To fit a telescope's hand strap to different hands, the user needs a small part that grips nylon webbing, 12 mm wide and 1 mm thick, at any length. The webbing passes through it, round a lug on the telescope, and back through it, so two layers lie in it at once. It must hold a 50 N tug in each layer, let the webbing be pulled through by hand, and allow it to be unthreaded altogether. It lies against the hand, outdoors in all weathers. 20,000 a year are required.

Friction round bars does the job without any moving piece, so I use a ladder with three bars. It is moulded in acetal, which is tough and takes up little water. The grade must be a black one stabilised against sunlight, which turns plain acetal brittle.

The bars are 3.2 mm thick, 6.2 mm apart between centres. The gaps of 3.0 mm pass two layers of webbing with 1 mm to spare for threading. The openings are 12.6 mm long, for webbing of 12 mm, and rails of 4 mm close the ends. The whole measures 15.6 x 20.6 mm.

The middle bar carries the most. Each layer bends round it by about 117 degrees, so two layers at 50 N press on it with 2 × 2 × 50 × sin 58.5° = 170 N. Over a 12.6 mm span that gives about 45 MPa if the rails hold its ends stiffly and 65 MPa if they give, which is close to what acetal stands, so the bar is to be tested. The rails are 4 mm wide because of the same load. Each takes 85 N from the middle bar, halfway between the outer bars, which bends it with 85 × 12.4 / 4 = 264 N mm at the bar's middle and 196 N mm at the bar's side. With a section modulus of 6.23 mm³ that gives 31 to 42 MPa, and acetal yields at about 65 MPa. Rails of 2 mm, with 2.8 mm³, would see 70 to 94 MPa and give way. The bars' corners have 1.2 mm radii, so that the webbing slides when pulled on purpose and the hand feels no edge. Grip at 50 N depends on the webbing's weave and is to be tested.

The part in CadQuery (millimetres):

```python
"""Adjuster."""

import cadquery as cq

LUG_SLOT = (2.6, 12.6)
BAR_D = 3.2
BAR_ROUND = 1.2
BAR_PITCH = 6.2
RAIL = 4  # at 2 mm the middle bar's load would make it yield

adjuster = (
    cq.Workplane("XY")
    .box(2 * BAR_PITCH + BAR_D, LUG_SLOT[1] + 2 * RAIL, BAR_D)
    .edges("|Y")
    .fillet(BAR_ROUND)
    .faces("<Y or >Y")
    .edges()
    .fillet(BAR_ROUND - 0.1)
)

bars = (
    cq.Workplane("XY")
    .rarray(BAR_PITCH, 1, 3, 1)
    .box(BAR_D, LUG_SLOT[1], BAR_D)
    .edges("|Y")
    .fillet(BAR_ROUND)
)
slots = cq.Workplane("XY").box(2 * BAR_PITCH, LUG_SLOT[1], 2 * BAR_D).cut(bars)

result = adjuster.cut(slots)
```
